- Fixed body of a magnetic fluid shaft seal; 120 a year. Heights in mm from its vessel end.
- Vessel: pad face at 5, 275 across, register 204, eight M20 studs on 240, socket 41 across. PTFE gasket 203.6 x 213.5 x 3.
- From below: magnet stack, 145 g6, top at 80.1, O-rings 140 x 2.5 at 12, 26, 43, 59.1, 76.1. Its foot, 149.6 across from 5 to 7, rests on a snap ring for bore 150.
- From above: bearings 145 x 24 at 85.2 (tight, locating, 3.0 kN upward) and 137.2 (sliding); cover at 165, eight M10 on 168.
- Into the bore: nitrogen at 19, water in and out at 34.5 and 67.6, G1/4, within 120°; M10 x 1 plug at 51.05, 14° from a stud.
- 3.5 bar, vacuum, solvent vapour. Must not carry magnetic flux.

304 carries no flux and needs no coating against solvent vapour. I turn the housing from a hollow forged bar, mill and tap the ports, and grind the bores in one holding so that stack and bearings share an axis.

The body is 195 across, which leaves 22.5 to a stud's axis where the socket needs 20.5. The flange is 270 x 30. Water at 34.5 meets the bore almost level with its top at 35, so those two holes slope 12° down into the rim.

A web 5 thick takes the stack: 7,854 mm² × 0.35 = 2.7 kN shears it at about 1 MPa. A snap ring groove takes the lower bearing's 3.0 kN.

O-rings would be cut by the edges of the cross holes, so each hole opens into a groove 0.8 deep with sloping sides. The gasket groove is 2.6 deep and closed at 216, so the flange seats on metal.

The part in CadQuery (millimetres):

```python
"""Housing."""

import cadquery as cq
from math import cos, radians

EDGE = 0.5  # chamfer on plain edges
LEAD_L, LEAD_R = 3, 1.2  # lead-in for O-rings, along and across the axis
BORE_UNDERCUT_D = 146
UNDERCUT_W = 1.5
TAP_DRILL = {6: 5, 8: 6.8, 10: 8.5}
BEARING_OD = 145
BEARING_W = 24
MAGNET_H = 8
SNAP_DEPTH = 1.15
SNAP_GROOVE_W = 2.7
SCREW_D = 10
PLUG_HEAD_H = 12
PLUG_ANGLE = 14  # clears the M20 nut beside it, and its socket
PLUG_THREAD = 10
PLUG_PITCH = 1
PORT_GLAND_D = 14
PORT_GLAND_H = 1.55
PORT_FACE_D, PORT_FACE_H, PORT_TAP_H, PORT_DRILL_H = 20, 1, 15, 18
FLANGE_D, FLANGE_T, FLANGE_EDGE = 270, 30, 1
BOLT_CIRCLE, BOLT_HOLE, BOLTS = 240, 22, 8
SPIGOT_D, SPIGOT_H = 203.88, 5  # 204 e7
BODY_D, HOUSING_H, FOOT_R = 195, 165, 2
GASKET_GROOVE_D, GASKET_GROOVE_H = 216, 2.6  # shuts the gasket in, squeezed 13%; the flange seats on metal
BORE_D, SEAT_D = BEARING_OD, BEARING_OD - 0.02  # H6, and M6 at the lower bearing
MOUTH_D, SNAP_Z = 150, 2.5
WEB_D, WEB_H = 134, 5  # the shoulder between shoes and bearings
RELIEF_D, RELIEF_W, RELIEF_FLOOR = 146.6, 9, 5.5  # lets O-rings pass the cross holes unharmed
SCREW_CIRCLE, SCREWS = 168, 8
SCREW_TAP_H, SCREW_DRILL_H = 20, 25
PIPE_THREAD = 13.157
PIPE_DRILL = 11.8
PIPE_FACE_H, PIPE_TAP_H, PIPE_DRILL_H, CROSS_HOLE = 3, 12, 15, 5
WATER_ANGLES, PURGE_ANGLE, WATER_SLANT = (67.5, 157.5), 112.5, 12  # at the back, between the bolts
FLANGE_Z = SPIGOT_H + FLANGE_T
PURGE_TOP = 22
PURGE_RIM_T = 2
PURGE_Z = 19
MOUTH_H = SNAP_Z + SNAP_GROOVE_W + PURGE_RIM_T
SHOE_H = 25
CARRIER_H = MAGNET_H + 0.1
END_PLAY = 0.1  # the stack is shut in, not clamped
CARRIER_Z = PURGE_TOP + SHOE_H
FILL_Z = CARRIER_Z + CARRIER_H / 2
SHOE_Z = (PURGE_TOP, CARRIER_Z + CARRIER_H)
WATER_Z = [z + SHOE_H / 2 for z in SHOE_Z]
RELIEF_Z = sorted([PURGE_Z, FILL_Z, *WATER_Z])
WEB_Z = SHOE_Z[1] + SHOE_H + END_PLAY
SHOULDER_Z = WEB_Z + WEB_H
SEAT_TOP = SHOULDER_Z + BEARING_W
SEAM_EDGE = 0.3


def disc(d, z, height):
    return cq.Workplane("XY", origin=(0, 0, z)).circle(d / 2).extrude(height)


def rims(*places):
    """Picks the circular edges at these (diameter, height) places."""
    return lambda edge: edge.geomType() == "CIRCLE" and any(
        abs(2 * edge.radius() - d) < 0.001 and abs(edge.Center().z - z) < 0.001 for d, z in places)


def port(outside, z, angle, sunk=PIPE_FACE_H, slant=0):
    """The spot face of a port that meets the bore at height z, and the length of its hole."""
    length = (outside - BORE_D) / 2 / cos(radians(slant)) - sunk
    place = (cq.Location((0, 0, 0), (0, 0, 1), angle)
             * cq.Location((BORE_D / 2, 0, z), (0, 1, 0), 90 + slant)
             * cq.Location((0, 0, length)))
    return place, length


def plug(place, d, height):
    """A cylinder on a port's spot face; a negative height goes into the metal."""
    return cq.Workplane(cq.Plane(place)).circle(d / 2).extrude(height)


FILL_PORT, FILL_L = port(BODY_D, FILL_Z, PLUG_ANGLE, PORT_FACE_H)
WATER_PORTS = [[port(FLANGE_D, WATER_Z[0], angle, slant=WATER_SLANT) for angle in WATER_ANGLES],
               [port(BODY_D, WATER_Z[1], angle) for angle in WATER_ANGLES]]
PIPE_PORTS = [*WATER_PORTS[0], *WATER_PORTS[1], port(FLANGE_D, PURGE_Z, PURGE_ANGLE)]

housing = (
    disc(BODY_D, 0, HOUSING_H)
    .union(disc(SPIGOT_D, 0, SPIGOT_H))
    .union(disc(FLANGE_D, SPIGOT_H, FLANGE_T))
    .cut(disc(WEB_D, 0, HOUSING_H))
)
housing = housing.cut(
    cq.Workplane("XY", origin=(0, 0, SPIGOT_H))
    .circle(GASKET_GROOVE_D / 2).circle(SPIGOT_D / 2).extrude(GASKET_GROOVE_H)
)
for d, z, height in (
        (MOUTH_D, 0, MOUTH_H), (MOUTH_D + 2 * SNAP_DEPTH, SNAP_Z, SNAP_GROOVE_W),
        (BORE_D, 0, WEB_Z), (BORE_UNDERCUT_D, WEB_Z, -UNDERCUT_W),
        (SEAT_D, SHOULDER_Z, BEARING_W), (BORE_UNDERCUT_D, SHOULDER_Z, UNDERCUT_W),
        (BORE_D, SEAT_TOP, HOUSING_H), (BORE_D + 2 * SNAP_DEPTH, SEAT_TOP, SNAP_GROOVE_W)):
    housing = housing.cut(disc(d, z, height))
for z in RELIEF_Z:
    housing = housing.cut(
        cq.Workplane("XZ")
        .polyline([(BORE_D / 2, z - RELIEF_W / 2), (RELIEF_D / 2, z - RELIEF_FLOOR / 2),
                   (RELIEF_D / 2, z + RELIEF_FLOOR / 2), (BORE_D / 2, z + RELIEF_W / 2)])
        .close()
        .revolve(360, (0, 0, 0), (0, 1, 0))
    )

# lead-in from the mouth to the bore
housing = housing.cut(
    cq.Workplane("XZ")
    .polyline([(BORE_D / 2, MOUTH_H), (BORE_D / 2 + LEAD_R, MOUTH_H), (BORE_D / 2, MOUTH_H + LEAD_L)])
    .close()
    .revolve(360, (0, 0, 0), (0, 1, 0))
)

housing = housing.edges().filter(rims((BODY_D, FLANGE_Z))).fillet(FOOT_R)
housing = (
    housing.edges()
    .filter(rims((FLANGE_D, SPIGOT_H), (FLANGE_D, FLANGE_Z), (SPIGOT_D, 0)))
    .chamfer(FLANGE_EDGE)
)
housing = housing.edges().filter(rims((MOUTH_D, 0), (BORE_D, HOUSING_H))).chamfer(EDGE)
housing = housing.edges().filter(rims((BODY_D, HOUSING_H))).chamfer(SEAM_EDGE)

housing = housing.cut(
    cq.Workplane("XY")
    .polarArray(BOLT_CIRCLE / 2, 0, 360, BOLTS)
    .circle(BOLT_HOLE / 2).extrude(HOUSING_H)
)
for d, depth in (SCREW_D, SCREW_TAP_H), (TAP_DRILL[SCREW_D], SCREW_DRILL_H):
    housing = housing.cut(
        cq.Workplane("XY", origin=(0, 0, HOUSING_H))
        .polarArray(SCREW_CIRCLE / 2, 0, 360, SCREWS)
        .circle(d / 2).extrude(-depth)
    )

for place, length in (FILL_PORT, FILL_L), *PIPE_PORTS:
    housing = housing.cut(plug(place, PORT_FACE_D, PLUG_HEAD_H))
    housing = housing.cut(plug(place, CROSS_HOLE, -(length + 1)))
for place, _ in PIPE_PORTS:
    housing = housing.cut(plug(place, PIPE_THREAD, -PIPE_TAP_H))
    housing = housing.cut(plug(place, PIPE_DRILL, -PIPE_DRILL_H))
housing = (
    housing
    .cut(plug(FILL_PORT, PORT_GLAND_D, -PORT_GLAND_H))
    .cut(plug(FILL_PORT, PLUG_THREAD, -PORT_TAP_H))
    .cut(plug(FILL_PORT, PLUG_THREAD - PLUG_PITCH, -PORT_DRILL_H))
)

result = housing
```
